- Takes the torque of a motor's rotor to three planet gears in a wheel hub.
- Stations run from the rotor's front face, plus into the rotor.
- Rotor: a socket 19 mm across, with a flat 8.9 mm from the axis, from 0 to +4.3.
- Planet gears: 45 teeth, module 0.8, 20 degrees, no shift, 28.8 mm off the axis, from -8 to -1. They turn at three fifths of the rotor's speed.
- A fixed axle of 15.01 mm runs through the gear. It steps up to 20 mm at -9.4.
- Rotor torque 4.6 N m at peak, 1,170 rpm, both ways. One planet may carry it alone.
- Runs in grease; never opened by the user.
- 1,000 a year.

Three fifths of 45 is 27 teeth, and (27 + 45) x 0.8 / 2 = 28.8 mm confirms the spacing. One planet alone would load a tooth with 4.6 / 0.0108 = 430 N. The gear is 16MnCr5, hobbed, then case-hardened.

The teeth are 9 mm wide and stand 1 mm past the planets at each end, so the full face works even if the rotor sits a little off. They stop 0.4 mm before the axle's step.

The bore is 15.5 mm and only clears the axle, by about 0.25 mm all round. It leaves 2 mm of metal under the teeth.

The shank is 19.05 mm across, a press fit in the socket, and its flat carries the torque. It is smaller than the 19.6 mm root circle, so the hob can run out over it.

The model, in CadQuery:

```python
"""Sun gear. The rotor's front face, station 0 of the brief, lies at z = -6.4 here (BELL_FRONT); plus z runs into the rotor."""

import math
import cadquery as cq

MODULE, PRESSURE_ANGLE, THINNING = 0.8, 20, 0.04
SUN_TEETH = 27
PINION_W = 10
SUN_W = 9
SUN_BORE, SUN_SHANK, SUN_FLAT, SUN_SHANK_L = 15.5, 19, 8.9, 4.3
HEAVY_PRESS = 0.05
CARRIER_T = 7
CARRIER_Z = -32
THRUST_T = 0.5
PLANET_PLAY = 0.1
SUN_LEAD = 1
CARRIER_FACE = CARRIER_Z + CARRIER_T
PINION_Z = CARRIER_FACE + THRUST_T + PLANET_PLAY
WHEEL_Z = PINION_Z + PINION_W
SUN_Z = WHEEL_Z - SUN_LEAD
BELL_FRONT = SUN_Z + SUN_W


def polar(r, degrees):
    return r * math.cos(math.radians(degrees)), r * math.sin(math.radians(degrees))


def gear_radii(teeth):
    """The least and the greatest radius of a gear's teeth."""
    middle = MODULE * teeth / 2
    return middle - 1.25 * MODULE, middle + MODULE


def flank(teeth):
    """Five points (radius, degrees from the middle) on the involute of a tooth."""
    alpha, pitch = math.radians(PRESSURE_ANGLE), MODULE * teeth / 2
    base, (low, high) = pitch * math.cos(alpha), gear_radii(teeth)
    thickness = MODULE * math.pi / 2 - THINNING
    start = max(low, base)
    radii = [start + (high - start) * share for share in (0, 0.15, 0.4, 0.7, 1)]
    return [(r, math.degrees(thickness / (2 * pitch) + math.tan(alpha) - alpha - math.tan(math.acos(base / r)) + math.acos(base / r))) for r in radii]


def gear(teeth, z):
    """A spur gear's outline at height z, with a tooth on +x."""
    side, low, step = flank(teeth), gear_radii(teeth)[0], 360 / teeth
    outline = cq.Workplane("XY", origin=(0, 0, z)).moveTo(*polar(low, -side[0][1]))
    for k in range(teeth):
        middle = step * k
        rise, fall = [[polar(r, middle + way * a) for r, a in side] for way in (-1, 1)]
        if side[0][0] > low:
            outline = outline.lineTo(*rise[0])
        outline = (
            outline.spline(rise[1:], includeCurrent=True)
            .threePointArc(polar(side[-1][0], middle), fall[-1])
            .spline(fall[-2::-1], includeCurrent=True)
        )
        if side[0][0] > low:
            outline = outline.lineTo(*polar(low, middle + side[0][1]))
        outline = outline.threePointArc(polar(low, middle + step / 2), polar(low, middle + step - side[0][1]))
    return outline.close()


# the shank, with its flat
shank = (
    cq.Workplane("XY", origin=(0, 0, BELL_FRONT))
    .circle((SUN_SHANK + HEAVY_PRESS) / 2)
    .extrude(SUN_SHANK_L)
    .faces(">Z")
    .edges()
    .chamfer(0.4)
    .cut(
        cq.Workplane("XY", origin=(SUN_FLAT, 0, BELL_FRONT))
        .box(SUN_SHANK, 2 * SUN_SHANK, SUN_SHANK_L, centered=(False, True, False))
    )
)

# the teeth and the bore
pinion = (
    gear(SUN_TEETH, SUN_Z)
    .extrude(SUN_W)
    .union(shank)
    .faces("<Z")
    .workplane(origin=(0, 0, SUN_Z))
    .hole(SUN_BORE)
    .edges("%CIRCLE")
    .edges(cq.selectors.RadiusNthSelector(0))
    .chamfer(0.3)
)

# the chamfer on the front of the teeth
tip = gear_radii(SUN_TEETH)[1]
tooth_chamfer = (
    cq.Workplane("XZ")
    .polyline([(tip - 0.4, SUN_Z), (tip + 1, SUN_Z + 1.4), (tip + 1, SUN_Z)])
    .close()
    .revolve(360, (0, 0, 0), (0, 1, 0))
)

result = pinion.cut(tooth_chamfer)
```
